- Job: centre two vacuum flanges, set the gap between them and carry an O-ring from its inside.
- Datum: the common axis and the middle plane between the flanges.
- Flanges: flat faces 1.95 mm above and below the datum plane, 3.9 ±0.1 mm apart. Each has a recess of 41.2 mm diameter, 2.5 mm deep, opening into a 40 mm pipe.
- Pipe axes to agree within 0.5 mm; at least 39 mm clear opening.
- O-ring: 42 mm free bore, 5.33 mm cord (5.30 mm when stretched), centred on the datum plane. It must stay on in handling, yet roll off by hand. Keep its fitted stretch between 1 and 5%.
- Load: 2.2 kN axially between the flange faces.
- Environment: vacuum to 1e-8 mbar, pump oil vapour, isopropanol, bakes at 150 °C.
- Must work either way up.
- Quantity: 20,000 a year.

The flange gap fixes the web at 3.9 mm thick, and its flat sides take the clamp load. Lips of 41 mm diameter enter the recesses with 0.2 mm play. They are 2.05 mm high, so they stay 0.45 mm off the recess floor. A 40 mm bore matches the pipe and leaves a 0.5 mm lip wall.

The web's edge, 43.8 mm in diameter, has a groove of 2.65 mm radius to fit the stretched cord. Its 42.5 mm root stretches the O-ring 1.2%; passing the rim takes 4.3%, which holds it on but lets fingers remove it. Lands of about 0.2 mm keep the rims from being knife edges.

Stainless steel 304 stands the bake and needs no plating. Between recess edge and groove root, 85 mm² carries 2.2 kN at 26 MPa. The ring is turned from tube, which wastes far less than bar, in one chucking so that all faces run true.

The part in CadQuery (millimetres):

```python
"""Carrier."""

import math

import cadquery as cq

BORE_D = 40
LIP_D = 41
HEIGHT = 8
WEB_D = 43.8
WEB_T = 3.9  # metal stop between the flanges: squeezes the stretched cord by 26%
GROOVE_D = 42.5  # groove root: stretches the O-ring, or a 42 x 5 spare to ISO 2861, by 1.2%
GROOVE_R = 2.65  # fits the stretched cord
EDGE_BREAK = 0.1
CORNER_R = 0.1

bore_r = BORE_D / 2
lip_r = LIP_D / 2
web_r = WEB_D / 2
end_z = HEIGHT / 2
stop_z = WEB_T / 2
# Half the groove's width at the rim of the web
groove_z = math.sqrt(GROOVE_R**2 - (GROOVE_D / 2 + GROOVE_R - web_r) ** 2)

carrier = (
    cq.Workplane("XZ")
    # Lower lip
    .moveTo(bore_r, -end_z + EDGE_BREAK)
    .lineTo(bore_r + EDGE_BREAK, -end_z)
    .lineTo(lip_r - EDGE_BREAK, -end_z)
    .lineTo(lip_r, -end_z + EDGE_BREAK)
    .lineTo(lip_r, -stop_z - CORNER_R)
    .tangentArcPoint((lip_r + CORNER_R, -stop_z), relative=False)
    # Web with its two stop faces
    .lineTo(web_r, -stop_z)
    # Groove that cradles the cord, with a land at each rim
    .lineTo(web_r, -groove_z)
    .threePointArc((GROOVE_D / 2, 0), (web_r, groove_z))
    .lineTo(web_r, stop_z)
    .lineTo(lip_r + CORNER_R, stop_z)
    # Upper lip
    .tangentArcPoint((lip_r, stop_z + CORNER_R), relative=False)
    .lineTo(lip_r, end_z - EDGE_BREAK)
    .lineTo(lip_r - EDGE_BREAK, end_z)
    .lineTo(bore_r + EDGE_BREAK, end_z)
    .lineTo(bore_r, end_z - EDGE_BREAK)
    .close()
    .revolve(360, (0, 0), (0, 1))
)

result = carrier
```
